We need one of the two plates that form the upper arm of a hydraulic manipulator for sea water. The cylinders work between them.

Datum: the shoulder axis, x toward the elbow axis at 720 mm, y toward the arm's back. Both axes have phenolic bushes, 45 mm outside and 40 mm inside, that may bear 35 MPa. Cylinder pins of 30 mm pass at (317, −22) and (413.5, 0). The stronger cylinder gives 45 kN, shared by both plates.

A flat back cover, 440 mm long, starts at (106, 68.8) and rises 5.8° toward the elbow. Its M8 screws meet the plate at (145.8, 72.8), (324.9, 90.9) and (504, 109).

When the arm folds, the forearm's near face comes to y = −42 at x = 564. The folded forearm can also turn 60° to this plate's side; it then reaches under the plate as far as x = 599, where that face stands at y = −37.2. Hoses and the tether may brush the outer face. Build rate: 12 a year.

Thickness comes from the bushes, not from bending. Each takes 22.6 kN, and 35 MPa on a 40 mm bore asks for 16 mm of length. I choose 20 mm plate of 6061-T6. A cylinder pin then bears 22.6 kN / (30 × 20) = 38 MPa, and the M8 threads in the back edge keep 6 mm of metal on either side.

The outline is a chain of arcs and tangents. It is about 150 mm deep at both cylinder pins. The back edge runs straight for the cover. Toward the elbow the lower edge curves in to y = −32, in a hollow of 204 mm radius. This leaves the folded forearm about 9 mm at x = 564 while it points straight, and 4.7 mm at x = 599 when it is turned 60° aside. The turned forearm sets the radius: 200 mm about the same centre would leave it only 0.7 mm, and play in the pivots can use that up. The ends have radii of 48 mm at the shoulder and 66 mm at the elbow, so both bushes sit in solid metal.

At twelve a year it is milled from plate. All four bores are finished from the same face, and that keeps the axes parallel. The outer edges are rounded 5 mm so as not to chafe hoses.

The model, in FreeCAD:

```python
"""Inner upper arm plate."""

import math
import FreeCAD as App
import Part
from FreeCAD import Vector


def polar(radius, angle, centre=(0, 0)):
    return centre[0] + radius * math.cos(math.radians(angle)), centre[1] + radius * math.sin(math.radians(angle))


Z = Vector(0, 0, 1)
PITCH = {3: 0.5, 4: 0.7, 5: 0.8, 6: 1, 8: 1.25, 10: 1.5, 12: 1.75, 14: 2, 16: 2, 20: 1.5, 24: 1.5, 36: 3, 80: 2}  # ISO 261, fine from M20
DRILL_POINT = math.tan(math.radians(20))
LEAD_IN = 0.5
TAIL_PIN = 30
CHEEK_PLATE_T = 20
PIVOT_BUSH_D = 45
UPPER_L, SHOULDER_TAIL_PIN, ELBOW_TAIL_PIN = 720, (317, -22), (413.5, 0)
UPPER_OUTLINE = [(0, 0, 48), (330, 240, 300), (585, -236, -204), (UPPER_L, 0, 66), (565, 75, 40), (110, 29, 40)]  # the hollow clears the folded forearm, even turned 60 degrees aside
BACK_COVER_FROM = UPPER_OUTLINE[5]
BACK_COVER_SCREWS = [40, 220, 400]
BACK_COVER_ANGLE = math.degrees(math.atan2(UPPER_OUTLINE[4][1] - BACK_COVER_FROM[1], UPPER_OUTLINE[4][0] - BACK_COVER_FROM[0]))


def belt(circles, z):
    """Tangents and arcs anticlockwise round circles (x, y, radius); a negative radius is a hollow."""
    angles = []
    for a, b in zip(circles, circles[1:] + circles[:1]):
        angles.append(math.degrees(math.atan2(b[1] - a[1], b[0] - a[0]) - math.acos((a[2] - b[2]) / math.dist(a[:2], b[:2]))))
    edges = []
    for i, a in enumerate(circles):
        b = circles[(i + 1) % len(circles)]
        out, onward = angles[i], angles[(i + 1) % len(circles)]
        turn = (onward - out) % 360 if b[2] > 0 else -((out - onward) % 360)
        start = Vector(*polar(a[2], out, a), z)
        end, middle, leave = [Vector(*polar(b[2], angle, b), z) for angle in (out, out + turn / 2, onward)]
        edges.append(Part.LineSegment(start, end).toShape())
        edges.append(Part.Arc(end, middle, leave).toShape())
    return Part.Face(Part.Wire(edges))


def tap_drill(d):
    return round(d - PITCH[d], 1)


def tap(point, way, d, depth):
    """Blind thread, drilled three pitches deeper, in a face that looks along way."""
    core, floor = tap_drill(d) / 2, depth + 3 * PITCH[d]
    return [
        Part.makeCylinder(d / 2, depth, point, way * -1),
        Part.makeCylinder(core, floor, point, way * -1),
        Part.makeCone(core, 0, DRILL_POINT * core, point - way * floor, way * -1),
    ]


def ream(point, way, d, depth):
    return [
        Part.makeCylinder(d / 2, depth, point, way * -1),
        Part.makeCone(d / 2 + LEAD_IN, d / 2, LEAD_IN, point, way * -1),
    ]


plate = belt(UPPER_OUTLINE, -CHEEK_PLATE_T).extrude(Z * CHEEK_PLATE_T)
plate = plate.makeFillet(5, [e for e in plate.Edges if e.CenterOfMass.z < -CHEEK_PLATE_T + 0.01])

cutters = []
for x, y in [(0, 0), (UPPER_L, 0)]:
    cutters += ream(Vector(x, y, 0), Z, PIVOT_BUSH_D, CHEEK_PLATE_T)
for x, y in [SHOULDER_TAIL_PIN, ELBOW_TAIL_PIN]:
    cutters += ream(Vector(x, y, 0), Z, TAIL_PIN, CHEEK_PLATE_T)

corner = polar(BACK_COVER_FROM[2], 90 + BACK_COVER_ANGLE, BACK_COVER_FROM)
for x in BACK_COVER_SCREWS:
    point = Vector(*polar(x, BACK_COVER_ANGLE, corner), -CHEEK_PLATE_T / 2)
    cutters += tap(point, Vector(*polar(1, 90 + BACK_COVER_ANGLE), 0), 8, 20)

for cutter in cutters:
    plate = plate.cut(cutter)

result = plate
Part.show(result)
```
